A tow tractor's front axle rolls on a pin that turns in a sleeve with bronze bushes. This plate, on the pin's end, keeps it from sliding out.

- The pin's flat end is 48 mm across and stands 0.2 mm proud of the last bush's flange, which is 70 mm across.
- It has two M10 threads, 13 mm to either side of its axis, 20 mm deep.
- The plate turns with the pin, 2.5° each way, against the greased flange.
- If a wheel runs against a kerb, the axle pulls on the plate with 5 kN.
- In front of the pin there are 60 mm of room, for plate and screw heads.
- It hangs low in the road spray.
- Yearly need: 200.

A round disc is enough. At 70 mm across it covers the whole flange, so the 5 kN spread over a ring, and no edge runs on the bronze when the axle rolls.

The load pushes the plate off the pin, so only the two screws hold it. On each side of the line through them, 2.5 kN acts at a lever of some 20 mm. That is 50 N m on the 48 mm of width that the two holes leave, so a thickness of 10 mm sees about 62 MPa, where S355 yields at 355. I keep it that thick so that it stays flat when two M10 screws pull it down; a dished plate would use up the 0.2 mm of play and bind. Each screw carries 2.5 kN, far below its preload.

The disc is laser-cut from S355 plate and zinc-plated. Its two 11 mm holes are its only features, and either face can go inward.

The model, in CadQuery:

```python
"""Trunnion plate."""

import cadquery as cq


def pair(a, b=0):
    return [(a, b), (-a, b)]


CLEAR = {3: 3.4, 4: 4.5, 5: 5.5, 6: 6.6, 8: 9, 10: 11, 12: 13.5, 16: 17.5, 22: 22.4}
PLATE_T = 10
TRUNNION_SCREWS = pair(13)
SLEEVE_D = 70


plate = (
    cq.Workplane("XY")
    .circle(SLEEVE_D / 2)
    .pushPoints(TRUNNION_SCREWS)
    .circle(CLEAR[10] / 2)
    .extrude(PLATE_T)
)

result = plate
```
